- Purpose: mount a 29 kg gearmotor on a floor grinder's head plate so that it can be moved 10 mm rearward to take up chain wear.
- Datum: the gearmotor's axis in its new-chain position, on the plate's top face.
- Plate: M10 threads at 95 mm to each side, 52 mm ahead and behind.
- Gearmotor: 110 mm spigot, 3 mm long, and four M8 threads on a 130 mm circle at 45 degrees. Its shaft goes down through a window in the plate, 110 mm wide with 9 mm corner radii, which reaches from 55 mm ahead of the axis to 65 mm behind it. Its face should stand 10 mm above the plate.
- An M6 adjusting screw comes from behind on the centre line, 5 mm above the plate, through a lug whose near face is 98 mm from the axis.
- Room: a round motor base of 175 mm radius is centred 258 mm ahead. The plate tapers to the rear, from 112 mm half width at 62 mm behind the axis to 102 mm at 78 mm.
- Chain pull: 3.2 kN at peak, forward.
- 400 a year, in a damp, dusty place.

The motor must move yet stay square to its chain, so one flat plate carries it and slides on the head plate. I cut it from 10 mm S235 by laser and zinc it. The thickness sets the motor's height and leaves 2 mm of steel on each side of the M6 thread in its rear edge.

A 110.6 mm bore takes the spigot, and four 9 mm holes take the motor's screws from below, whose heads hang in the plate's window. Four slots, 11 mm wide with 10 mm of travel, reach forward from the M10 positions, so the plate can only move rearward from new. Ten millimetres takes up about 18 mm of chain, as its two strands run at 23 degrees to the travel.

The adjusting screw only sets the position. Four M10 screws clamp with roughly 25 kN each, and at a friction of 0.12 they hold 12 kN against 3.2. Bare heads won't do: across an 11 mm slot each bears on only some 24 mm², so 25 kN presses with about 1,040 N/mm², and S235 bears some 490. Each screw needs a hardened washer 23 mm across and 4 mm thick, which brings that down to about 145.

The front edge lies 78 mm ahead of the axis, 5 mm clear of the motor base. The rear corners are cut off to follow the tapering plate.

The part in CadQuery (millimetres):

```python
"""Motor slide. It carries the gearmotor, and a jack screw draws it back in its slots to take up the chain.

The origin lies on the gearmotor's axis, 310 mm below the head plate's top face; y points rearward and z up.
"""

import cadquery as cq

CLEAR = {3: 3.4, 4: 4.5, 5: 5.5, 6: 6.6, 8: 9, 10: 11, 12: 13.5, 16: 17.5}


PLATE_Z = 290
PLATE_T = 20
PLATE_TOP = PLATE_Z + PLATE_T
SLIDE_T, SLIDE_EDGE, SLIDE_BOLTS = 10, [(110, -78), (110, 62), (85, 78)], (95, 52)
GEARMOTOR_SPIGOT = 110
GEARMOTOR_BOLTS = 130
CHAIN_TAKE_UP = 10
JACK_Z = PLATE_TOP + SLIDE_T / 2


def both_sides(half):
    """Corners on the +x side, followed by their mirror images."""
    return [*half, *((-x, y) for x, y in half[::-1])]


slide = (
    cq.Workplane("XY", origin=(0, 0, PLATE_TOP))
    .polyline(both_sides(SLIDE_EDGE))
    .close()
    .extrude(SLIDE_T)
    .edges("|Z")
    .fillet(10)
    .faces(">Z")
    .workplane(origin=(0, 0, 0))
    .hole(GEARMOTOR_SPIGOT + 0.6)
    .polarArray(GEARMOTOR_BOLTS / 2, 45, 360, 4)
    .hole(CLEAR[8])
    .center(0, -CHAIN_TAKE_UP / 2)
    .rarray(2 * SLIDE_BOLTS[0], 2 * SLIDE_BOLTS[1], 2, 2)
    .slot2D(CHAIN_TAKE_UP + CLEAR[10], CLEAR[10], 90)
    .cutThruAll()
)

jack_hole = (
    cq.Workplane("XZ", origin=(0, SLIDE_EDGE[-1][1], JACK_Z))
    .circle(6 / 2)
    .extrude(30)
)

result = slide.cut(jack_hole)
```
